Each of the two jet nozzles on a pool cleaner must come off by hand for cleaning. This part holds one on the shell's wall.

Take the wall's face and the nozzle's axis as datum. The nozzle is 60 mm across up to a wider shoulder at 10.5 mm from the wall. At the bottom it has a lug 8 mm wide that reaches 31.6 mm from the axis, between 0.5 and 3 mm from the wall. At the top, 5.7 mm out, is a dimple for the tip of an M4 x 10 thumb screw. The wall has two 3.3 mm holes, 33.1 mm either side of the axis, reached from inside the shell. A floor runs 41 mm below the axis; above, the space is open.

The jet pushes the nozzle outward with 2 N, and suction pulls it inward with up to 10 N. Chlorinated water and sun. 40,000 a year.

The forces are small, so what matters is a quick, sure hold. I choose a ring in black ABS, injection moulded, 69 mm across and 10 mm high, which stays 0.5 mm under the nozzle's shoulder. Its bore leaves at least 0.15 mm all round.

The nozzle's lug comes down a slot and turns 20 degrees into a pocket. The lug spans about 15 degrees, so 20 brings it wholly under solid material. The pocket is open at the back face, where the mould forms it without a slide; the shell's wall closes it.

At the top a block reaches 38 mm from the axis and gives the thumb screw nearly 8 mm of thread. Its tip enters the dimple and locks the turn. A slide cores this hole, which is then tapped in a jig. Two small bosses at the sides take 2.9 mm thread-forming screws from inside the shell. Their holes stop 2 mm short of the front, so no screw shows.

CAD program (FreeCAD, mm):

```python
"""Nozzle collar. Holds the nozzle on the back wall, by a bayonet below and the knob above. -X is up."""

import math
import FreeCAD as App
import Part
from FreeCAD import Vector

DRAFT = 0.6
PLAY = 0.2
COLLAR_R, COLLAR_H, COLLAR_SCREW_Y, KNOB_Z, KNOB_SEAT = (30.15, 34.5), 10, 33.1, 5.7, 38
KNOB_THREAD = 4
NOZZLE_R = 30
BAYONET, BAYONET_Z, BAYONET_TURN = (31.6, 8), (0.5, 3), 20  # how far the lug reaches, and its width
SMALL = (2.9, 2.3, 3.3)
ORIGIN, Z = Vector(0, 0, 0), Vector(0, 0, 1)


def lean(depth, angle=DRAFT):
    """How far a face at that angle runs out over the depth."""
    return depth * math.tan(math.radians(angle))


def turned(points, start, arc):
    """The solid that a profile of (radius, z) points sweeps around Z, from the start angle on."""
    corners = [Vector(r, 0, z) for r, z in points]
    profile = Part.Face(Part.makePolygon(corners + corners[:1]))
    profile.rotate(ORIGIN, Z, start)
    return profile.revolve(ORIGIN, Z, arc)


def rectangle(x0, x1, y0, y1, z):
    return Part.makePolygon([Vector(x0, y0, z), Vector(x1, y0, z), Vector(x1, y1, z), Vector(x0, y1, z), Vector(x0, y0, z)])


def pilot(size, depth, place):
    """The drafted hole that a screw forms its thread in, from its mouth along +Z."""
    mouth = size[1] / 2 + lean(6, 0.55)
    return Part.makeCone(mouth, mouth - lean(depth, 0.55), depth, place)


def bayonet_way(start, end, z0, z1):
    """Room in the collar for the nozzle's lug while it turns from one angle to the other."""
    reach = BAYONET[0] + PLAY
    half = math.degrees(math.asin((BAYONET[1] / 2 + PLAY) / NOZZLE_R))
    points = [(NOZZLE_R - 1, z0), (reach, z0), (reach + lean(z1 - z0) * (z0 > 0), z1), (NOZZLE_R - 1, z1)]
    return turned(points, start - half, end - start + 2 * half)


def bayonet_pocket():
    return bayonet_way(0, BAYONET_TURN, 0, BAYONET_Z[1] + 0.1)


tapped = True
screws = [Vector(0, COLLAR_SCREW_Y, 0), Vector(0, -COLLAR_SCREW_Y, 0)]

collar = Part.makeCone(COLLAR_R[1], COLLAR_R[1] - lean(COLLAR_H, 1.5), COLLAR_H)
collar = collar.makeChamfer(0.8, [e for e in collar.Edges if e.CenterOfMass.z > COLLAR_H - 0.01])
collar.rotate(ORIGIN, Z, 180)  # the seam goes inside the knob's block

bosses = [Part.makeCone(3.3, 3.1, COLLAR_H, place) for place in screws]
inset = lean(COLLAR_H)
block = Part.makeLoft([
    rectangle(-KNOB_SEAT, 8 - KNOB_SEAT, -4.2, 4.2, 0),
    rectangle(-KNOB_SEAT + inset, 8 - KNOB_SEAT - inset, -4.2 + inset, 4.2 - inset, COLLAR_H),
], True, True)
collar = collar.fuse(bosses + [block]).removeSplitter()

# The bore's seam goes where the lug's slot and pocket are cut
bore = [(0, 0), (COLLAR_R[0], 0), (COLLAR_R[0] + lean(COLLAR_H), COLLAR_H - 0.6), (COLLAR_R[0] + 0.7, COLLAR_H), (0, COLLAR_H)]
collar = collar.cut(turned(bore, BAYONET_TURN, 360))
# The lug comes down a slot and turns into a pocket
collar = collar.cut(bayonet_way(BAYONET_TURN, BAYONET_TURN, BAYONET_Z[1] + 0.1, COLLAR_H))
collar = collar.cut(bayonet_pocket())
for place in screws:
    collar = collar.cut(pilot(SMALL, COLLAR_H - 2, place))
collar = collar.cut(Part.makeCylinder((KNOB_THREAD - (0 if tapped else 0.7)) / 2, 12, Vector(-KNOB_SEAT - 1, 0, KNOB_Z), Vector(1, 0, 0)))

result = collar.removeSplitter()
Part.show(result)
```
